A branch wire is clamped at a breaker's outer end, and the current has to go on to a bimetal that senses it. Design the conductor between them. x runs outward, y up from the breaker's base.

- The wire clamp is a box lug 10 mm long, centred at x 82.5. Its slot is 8.3 mm wide and 2.3 mm high, with its floor at y 24.5.
- The bimetal's foot, 8 mm wide, is welded to the conductor's inner face at x 71.5, from y 11 to 15.
- An M3 screw comes from outside through the housing at y 17 and must pull the conductor against a pad, whose face is at x 73.5 and reaches up to y 22.4. The screw's tip ends at x 71.5.
- Wires of up to 4 AWG get pushed about during installation; this must not shift the bimetal's setting.
- Continuous current is 70 A at most.
- The yearly need is 93,000.

The bimetal's setting depends on this part standing still, so the conductor is an angle whose upright leg is drawn flat against the housing. Tugs on the wire end at the screw and do not reach the weld below it.

It is cut from copper strip 8 mm wide and 2 mm thick, which fits the lug's slot with 0.3 mm of play each way. One bend turns it. The level leg runs to x 87.5, the full length of the lug, so the whole clamp bears on it. The upright leg goes down to y 11 to back the bimetal's foot.

The leg itself is tapped M3, because there is no room for a nut beside the bimetal. Two millimetres give four threads. Beside this hole 10 mm² of copper remain, and 70 A makes 7 A/mm² there, but only over 3 mm of length; elsewhere it is 4.4.

Strip of the finished width leaves only piercing, tapping, bending and parting to the press.

The part in CadQuery (millimetres):

```python
"""Load terminal. The anchor screw draws its leg tight on a pad of the case, so that the branch wire cannot move the bimetal."""

import cadquery as cq

M3 = 3
TERMINAL_T = 2
LOAD_TERMINAL_W = 8
BOX_LUG_X, BOX_LUG_Y = 82.5, 22.5
BOX_LUG_L = 10
BOX_LUG_FLOOR = 2
STRAP_X = 71.5
TRIP_FOOT_Y = 11
ANCHOR_Y = 17

end_x = BOX_LUG_X + BOX_LUG_L / 2
inner_x = STRAP_X + TERMINAL_T
inner_y = BOX_LUG_Y + BOX_LUG_FLOOR
outer_y = inner_y + TERMINAL_T

terminal = (
    cq.Workplane("XY")
    .polyline([
        (STRAP_X, TRIP_FOOT_Y),
        (inner_x, TRIP_FOOT_Y),
        (inner_x, inner_y),
        (end_x, inner_y),
        (end_x, outer_y),
        (STRAP_X, outer_y),
    ])
    .close()
    .extrude(LOAD_TERMINAL_W / 2, both=True)
)

# The bend: inner radius TERMINAL_T, outer radius one thickness more
terminal = (
    terminal
    .edges("|Z")
    .edges(cq.selectors.NearestToPointSelector((inner_x, inner_y, 0)))
    .fillet(TERMINAL_T)
    .edges("|Z")
    .edges(cq.selectors.NearestToPointSelector((STRAP_X, outer_y, 0)))
    .fillet(2 * TERMINAL_T)
)

anchor_hole = (
    cq.Workplane("YZ", origin=(STRAP_X, ANCHOR_Y, 0))
    .circle(M3 / 2)
    .extrude(TERMINAL_T)
)

result = terminal.cut(anchor_hole)
```
